One shaft carries two camera housings, one on each side of a robot's head, and tilts them from -30° to +90°. 120 a year, outdoors.

Distances from the head's middle, left positive:
- Bearings, 25 bore, 7 wide: inner faces at ±74. Lip seals run on 25 from ±84 to ±91.
- Worm wheel: 25 bore, 5 mm keyway, from 26 to 41, fitted from the left. It must not rock. A loose spacer fills 41 to 74.
- Camera flanges: 22 bore with 5 mm keyway, ±97 to ±118. A 27.4 mouth from ±92 to ±97 leaves room for an O-ring, 23 × 2.5. Two M6 cone-point screws each at ±105.5, 90° and 180° from the key; the 90° one lies forward on the left flange and rearward on the right.
- Leads with 8 × 4 plugs pass inside to both cameras, entering from below; the shaft is free from -65 to 10.
- Load: 4 kg at ±157, three-fold in shocks; 9 N m.

The plugs set the bore: 8 × 4 is 8.9 across its corners, so 12 mm lets them through. Stock hollow bar starts at about 16 mm bore, which would break into the end keyways, so the 12 mm is drilled from solid bar, 118 mm from each end. Stainless 303 turns well, but its sulphur lets it pit under the seals sooner than 304 would, so pack their lips with grease; near the sea, take 316.

A 28 mm collar from -74 to 26 stops the right bearing and the wheel. The wheel's seat is ground to 25.04 over 10 mm for a press fit, since a key alone would let it rock. Left of that the shaft is 24.99, so wheel and bearing slide up easily.

The ends step down to 22 for the flanges. Three times 4 kg at 60 mm gives 7.1 N m there, about 7.4 MPa before keyway and dimples. Each end has a keyway, an O-ring groove and two dimples for the cone points.

Leads enter by a 50 × 11 slot on the underside, opposite the keyways. It opens the tube, yet 9 N m twists it by only about 0.04°. The leads bend over its edges at every tilt, and sharp ones would cut their insulation, so they are rounded to 1 mm, inside and out. The slot is 1 mm narrower than the bore, which gives the inner round an edge to follow all the way; the plugs, 8.9 across, still pass.

CAD program (CadQuery, mm):

```python
"""Tilt shaft. z runs to the robot's left from the head's middle; with the cameras level, +x is up and +y forward."""

import math
import cadquery as cq

CAMERA_X = 157
HEAD_HALF = 73
SIDE_T = 8
HEAD_IN = HEAD_HALF - SIDE_T
WORM_RISE = 34
TILT_WHEEL_X = HEAD_IN - WORM_RISE
SLEEVE_L = 18
CAMERA = (86, 110)


def contour(profile):
    """Radius and height along a turned profile of (diameter, z); a third number chamfers that corner."""
    points, out = [cq.Vector(p[0] / 2, p[1]) for p in profile], []
    for i, (p, here) in enumerate(zip(profile, points)):
        near = (points[i - 1], points[(i + 1) % len(points)])
        out += [here + (v - here).normalized() * p[2] for v in near] if len(p) > 2 else [here]
    return [(v.x, v.y) for v in out]


def key_seat(key):
    """A shaft's keyway, open toward +x."""
    width, height, length, z, shaft = key
    start = shaft / 2 - KEY_DEPTH[width]
    return cq.Workplane("YZ", origin=(start, 0, z)).slot2D(length, width, 90).extrude(shaft - start)


KEY_DEPTH = {5: 3, 6: 3.5, 8: 4}
BEARING_X = HEAD_HALF + 1
FLANGE_AT = HEAD_HALF + SLEEVE_L + 1
SHAFT_END, FLANGE_T = CAMERA_X - CAMERA[0] / 2 + 4, CAMERA_X - CAMERA[0] / 2 - FLANGE_AT
FLANGE_MOUTH, SHAFT_GROOVE = (27.4, 5), (23.4, FLANGE_AT + 0.8, FLANGE_AT + 4)  # an O-ring between them shuts the keyway off: diameter, depth; diameter, from, to
SHOULDER_X = FLANGE_AT + FLANGE_MOUTH[1]
WHEEL_SEAT_D = 25.04  # H7/r6 under the worm wheel's teeth, so that it can't rock on its key; the key enters first
TILT_SHAFT = [(12, -SHAFT_END, 0.8), (21.98, -SHAFT_END, 0.6), (21.98, -SHOULDER_X), (25, -SHOULDER_X, 0.5), (25, -BEARING_X), (28, -BEARING_X, 0.3), (28, TILT_WHEEL_X - 5, 0.3), (WHEEL_SEAT_D, TILT_WHEEL_X - 5),
              (WHEEL_SEAT_D, TILT_WHEEL_X + 5), (24.99, TILT_WHEEL_X + 5), (24.99, SHOULDER_X, 0.5), (21.98, SHOULDER_X), (21.98, SHAFT_END, 0.6), (12, SHAFT_END, 0.8)]
FLANGE_BORE = 22
TILT_KEYS = [(5, 5, 10, TILT_WHEEL_X + 2.5, 25), *((5, 5, 16, s * (SHOULDER_X + SHAFT_END) / 2, 22) for s in (1, -1))]
FLANGE_SET_Z = (FLANGE_MOUTH[1] + FLANGE_T) / 2
FLANGE_SET_ANGLES = (90, 180)
DIMPLE = (5, 2, 3)  # mouth diameter, hole diameter, depth
DIMPLES = [(s * (FLANGE_AT + FLANGE_SET_Z), s * angle) for s in (1, -1) for angle in FLANGE_SET_ANGLES]  # height, angle
CABLE_SLOT = (50, 11, -32)  # length, width, place; narrower than the bore, so that its inner edge can be rounded all the way
SLOT_ROUND = 1  # the leads bend over the slot's edges at every tilt


def make_tilt_shaft():
    shaft = cq.Workplane("XZ").polyline(contour(TILT_SHAFT)).close().revolve(360, (0, 0, 0), (0, 1, 0))
    for key in TILT_KEYS:
        shaft = shaft.cut(key_seat(key))

    groove_d, groove_from, groove_to = SHAFT_GROOVE
    for s in (1, -1):
        groove = (
            cq.Workplane("XY", origin=(0, 0, s * groove_from))
            .circle(26 / 2)
            .circle(groove_d / 2)
            .extrude(s * (groove_to - groove_from))
        )
        shaft = shaft.cut(groove)

    length, width, place = CABLE_SLOT
    shaft = shaft.cut(cq.Workplane("YZ", origin=(-15, 0, place)).slot2D(length, width, 90).extrude(15))
    shaft = (
        shaft.edges("not |X")
        .filter(lambda e: e.Center().x < -0.5 and abs(e.Center().z - place) < length / 2 + 1)
        .fillet(SLOT_ROUND)  # the slot's inner and outer edges
    )

    for z, angle in DIMPLES:
        out = cq.Vector(math.cos(math.radians(angle)), math.sin(math.radians(angle)), 0)
        seat = cq.Plane(origin=out * (FLANGE_BORE / 2) + cq.Vector(0, 0, z), xDir=(0, 0, 1), normal=out)
        shaft = (
            shaft.copyWorkplane(cq.Workplane(seat))
            .pushPoints([(0, 0)])
            .cskHole(DIMPLE[1], DIMPLE[0], 90, depth=DIMPLE[2])
        )
    return shaft


result = make_tilt_shaft()
```
